- This piece carries a driven wheel's axle on a small outdoor robot, so that the gearbox feels only torque.
- Datum: the outer face of the wheel bracket, 3 mm thick; plus is toward the wheel.
- Behind the bracket is a worm gearbox with four M6 threads, 11 mm deep, on a 65 mm circle. Its 55 mm pilot stands 2 mm proud of the datum, its 25 mm hollow shaft 1 mm.
- The axle brings two 6004 bearings (20 × 42 × 12) at 12 to 24 and 54 to 66 mm.
- A 28 × 42 × 7 lip seal belongs at 71 to 78 mm.
- The wheel hub, 34 mm across, starts at 82 mm.
- Wheel load: 350 N upward at 122 mm, with 280 N sideways at the tyre, 165 mm below the axis.
- 75 rpm, in slush and grit.
- 1,200 a year.

Bearings, seal and pilot share one axis, so this is a turned part. I choose 6061-T6 because it cuts fast and is light. Where the body meets the flange, the load is 350 × 110 + 280 × 165 = 85 N m. A tube of 50 mm outside and 42 mm inside has a section modulus of 6,160 mm³, so the stress is only 14 MPa.

The 42 mm bore runs from the wheel's end to a shoulder at 12 mm. Both bearings go in from that side, and a circlip in a 44.5 mm groove at 66 mm holds them. The same bore takes the seal. Bore and outside are cut in one chucking, which keeps the two bearing seats in line.

The other end has a 55 mm recess, 3 mm deep, that centres on the gearbox. The flange is 78 mm across and 12 mm thick, with four 6.6 mm holes. M6 × 25 screws then reach 10 mm into the gearbox's threads, and their heads clear the body by 2.5 mm.

CAD program (OpenSCAD, mm):

```openscad
// Axle housing. Both bearings go in from the wheel's side, between a shoulder and a circlip.

$fn = 180;

GEAR_PILOT = 55;
GEAR_PCD = 65;
BEARING_D = 42;
BEARING_W = 12;
HOUSING_L = 80;
HOUSING_D = 50;
HOUSING_FLANGE = 78;
HOUSING_FOOT = 12;
HOUSING_THROAT = 36;
HOUSING_RECESS = 3;
BEARING_U = [HOUSING_FOOT, 54];
CLIP_U = BEARING_U[1] + BEARING_W;
CLIP_GROOVE = 44.5;
CLIP_SLOT = 1.85;
CLEAR = 6.6;  // clearance hole for M6
eps = 0.01;

bore = BEARING_D / 2;
body = HOUSING_D / 2;
foot = HOUSING_FLANGE / 2;
pilot = GEAR_PILOT / 2;

// Half section, corners [radius, z]
section = [
    [pilot + 0.5, 0],
    [foot - 0.5, 0],
    [foot, 0.5],
    [foot, HOUSING_FOOT - 0.5],
    [foot - 0.5, HOUSING_FOOT],
    [body, HOUSING_FOOT],
    [body, HOUSING_L - 1],
    [body - 1, HOUSING_L],
    [bore + 1, HOUSING_L],
    [bore, HOUSING_L - 1],
    [bore, CLIP_U + CLIP_SLOT],
    [CLIP_GROOVE / 2, CLIP_U + CLIP_SLOT],
    [CLIP_GROOVE / 2, CLIP_U],
    [bore, CLIP_U],
    [bore, HOUSING_FOOT],
    [HOUSING_THROAT / 2, HOUSING_FOOT],
    [HOUSING_THROAT / 2, HOUSING_RECESS],
    [pilot, HOUSING_RECESS],
    [pilot, 0.5]
];

module on_circle(diameter, count = 4, start = 45) {
    for (k = [0 : count - 1])
        rotate([0, 0, start + k * 360 / count])
            translate([diameter / 2, 0, 0])
                children();
}

module housing() {
    difference() {
        rotate_extrude()
            polygon(section);
        on_circle(GEAR_PCD)
            translate([0, 0, -eps])
                cylinder(d = CLEAR, h = HOUSING_FOOT + 2 * eps);
    }
}

housing();
```
